- 200,000 a year are needed of this screw, which works a clamp for 35 mm² power wires.
- It turns in place: its tip stands on a copper bar (z = 0), and a steel cage climbs its thread.
- The cage is tapped M5 from z = 0.4 to 4.7 mm, and climbs by 10.
- Above, a plastic lip with a 6.9 mm hole, z = 20.7 to 23, must keep the screw in the terminal. Below the lip the room is 7.9 mm wide.
- The screw is live. The standard test finger enters the lip's hole by an estimated 2 mm and must not touch it.
- Fitters tighten it to 3.8 N·m with a flat or a cross-tipped screwdriver; the cage then presses the tip onto the bar with up to 5.6 kN.
- Dry cabinet air, 40 °C.

This screw is pressed, not pulled: between cage and bar its core carries 5,600 N / 12.7 mm² = 440 MPa, besides torsion. A class 4.8 screw yields at about 340 MPa. I therefore take boron steel, headed and rolled, and harden it to 10.9. It is zinc-plated, then baked, since hydrogen from plating can crack steel this hard.

- **Shank, 17 mm:** the raised cage ends at z = 14.7. The thread runs to 1 mm below the head, which leaves 1.3 mm of it spare.
- **Head, 7.6 mm across:** it turns freely in the 7.9 mm room, but can't pass the 6.9 mm hole. At 3.5 mm high it ends at z = 20.5, 0.2 below the lip and 2.5 below the outer face, beyond the finger's 2 mm.
- **Drive:** a cross 2.3 mm deep and a slot 1.2 deep share the head, so either screwdriver fits.
- **Tip:** a 0.5 mm chamfer leads it into the cage's thread.

The model, in CadQuery:

```python
"""Terminal screw. M5, with a cross and a slot; its tip bears on the bar. Here z = 0 is the head's underside, 17 above the bar."""

import cadquery as cq

OVER = 1
SMALL_R = 0.5
EDGE_BREAK = 0.3
CLAMP_SCREW, CLAMP_SCREW_LONG, CLAMP_HEAD, CLAMP_CROSS, CLAMP_SLOT = 5, 17, (7.6, 3.5), (4.8, 1.2, 2.3), 1.2

(across, high), (long, wide, deep) = CLAMP_HEAD, CLAMP_CROSS

head = cq.Workplane("XY").circle(across / 2).extrude(high).faces(">Z").edges().fillet(EDGE_BREAK)
shank = cq.Workplane("XY").circle(CLAMP_SCREW / 2).extrude(-CLAMP_SCREW_LONG).faces("<Z").edges().chamfer(SMALL_R)

top = cq.Workplane("XY", origin=(0, 0, high))
screw = (
    head.union(shank)
    .cut(top.rect(long, wide).extrude(-deep))
    .cut(top.rect(wide, long).extrude(-deep))
    .cut(top.rect(across + OVER, wide).extrude(-CLAMP_SLOT))
)

result = screw
```
